Each door of a vending cabinet hangs on two upright pins, and this part carries one pin on the cabinet's corner post; we need 2,400 a year. Measured from the pin's axis, the 40 mm square post has its inner side face 27.5 mm inward, flat from 30 to 62 mm behind the axis. The pin's pressed end is 6.03 mm in diameter and 8 mm long. Door sheet lies 12.5 mm outside the axis and at least 12.5 mm in front of it. The door's side flange ends 14 mm behind the axis, and swings in behind the pin as the door opens to about 100 degrees. The heaviest door weighs 30 kg, and one pin may carry all of it, with 100 N sideways. Indoors, humid.

The open door's flange comes to lie close behind the pin, so a straight bar from pin to post is in its way. The arm is an L instead. A nose of 8 mm radius runs inward past the post's face, then a leg 17.5 mm wide turns back along it. At 100 degrees the flange's end still clears the nose by nearly 2 mm.

It is laser cut from 8 mm S235, which matches the pin's pressed length and welds to the post over 32 mm. The pin's hole is drilled and reamed to 6 mm, since a laser-cut hole is too rough for a press fit.

The door's 294 N bends the leg where the weld begins: 294 × 30 / (17.5 × 8² / 6) = 47 MPa. Twist adds about 38 MPa of shear. Together that is some 80 MPa, well under 235 MPa, and the sideways force adds about 10 MPa.

CAD program (CadQuery, mm):

```python
"""Hinge arm."""

import cadquery as cq

SKIN = 1.5
TUBE = 40
PIVOT = 14
HINGE_T = 8
HINGE_PIN = 6

post = PIVOT - SKIN - TUBE

result = (
    cq.Workplane("XY")
    .moveTo(0, -8)
    .threePointArc((8, 0), (0, 8))
    .lineTo(post + 3, 8)
    .tangentArcPoint((post, 8 + 3), relative=False)
    .lineTo(post, 62)
    .lineTo(-45 + 3, 62)
    .tangentArcPoint((-45, 62 - 3), relative=False)
    .lineTo(-45, -8 + 12)
    .tangentArcPoint((-45 + 12, -8), relative=False)
    .close()
    .extrude(HINGE_T / 2, both=True)
    .faces(">Z")
    .workplane(origin=(0, 0, 0))
    .hole(HINGE_PIN)
)
```
